The upright ball screw of a filling machine's nozzle axis hangs from one support, which holds two 698 bearings (8 x 19 x 6 mm) side by side and takes all the thrust: 70 N of weight in use, and up to 235 N either way if the motor stalls. With the flat seat on the axis body as datum, the screw's axis is 31 mm in front of it, two M4 screws come through the seat 26 mm to each side, a cover lies 49 mm in front, and the body's walls leave 38 mm to each side. At the top of its travel the slide comes within 16 mm of the support's lower face, where a 15 mm rubber buffer with an M4 stud must sit 26 mm to one side and 8 mm nearer the seat than the axis; 150 are needed a year.

The bearings need a true bore parallel to a solid foot, so I mill the support from 6061 flat bar: 64 mm wide, 45 high and 15 thick, with its front corners cut off.

The bore is 19 mm and 12 deep from above, which takes both bearings flush. Below it 3 mm remain, with a 16 mm hole, as a shoulder under the outer rings. The weight thus rests on solid metal: 235 N on π x 19 x 3 = 179 mm² is 1.3 MPa. Two M3 threads, 14 mm from the axis, hold a plate over the bearings against upward thrust.

At a stall the thrust tries to tip the foot: 235 x 31 / 7.5 = 970 N, shared by two M4 screws. That is little for them, with 7 mm of thread engaged in the aluminium.

The buffer has its own M4 hole, clear of the foot's threads.

The part in CadQuery (millimetres):

```python
"""Screw support. Holds the ball screw's pair of 698 bearings.

x runs up from the support's lower face, y across from the screw's axis, z forward from the back of the axis body; the seat is at z = 9.
"""

import cadquery as cq

PITCH = {3: 0.5, 4: 0.7, 5: 0.8, 6: 1.0, 8: 1.25}
BEARING_698 = (8, 11.5, 12, 19, 6)
LEAD_IN = 0.5
Z_FLOOR = 9
SCREW_AXIS = 40
SUPPORT_T = 15
SUPPORT_HOLE = 26
RETAINER_HOLE = 14
Z_BUFFER = (26, 32)


def tap(part, points, d, depth):
    """Blind threads, with the tap drill three pitches deeper."""
    part = part.pushPoints(points).hole(d, depth)
    return part.pushPoints(points).hole(d - PITCH[d], depth + 3 * PITCH[d])


top = cq.Workplane("YZ", origin=(SUPPORT_T, 0, 0))
seat = cq.Workplane("YX", origin=(0, 0, Z_FLOOR))

support = (
    cq.Workplane("YZ")
    .polyline([(32, Z_FLOOR), (32, 40), (18, 54), (-18, 54), (-32, 40), (-32, Z_FLOOR)])
    .close()
    .extrude(SUPPORT_T)
)

# A bore for the bearings, with its lead-in.
support = (
    support.copyWorkplane(top)
    .pushPoints([(0, SCREW_AXIS)])
    .hole(16)
    .pushPoints([(0, SCREW_AXIS)])
    .hole(BEARING_698[3], 2 * BEARING_698[4])
    .faces(">X")
    .edges("%CIRCLE")
    .chamfer(LEAD_IN)
)

support = tap(
    support.copyWorkplane(top),
    [(y, SCREW_AXIS) for y in (-RETAINER_HOLE, RETAINER_HOLE)],
    3,
    7.5,
)
support = tap(
    support.copyWorkplane(seat),
    [(y, SUPPORT_T / 2) for y in (-SUPPORT_HOLE, SUPPORT_HOLE)],
    4,
    9,
)
support = support.copyWorkplane(top).pushPoints([Z_BUFFER]).hole(4)

result = support
```
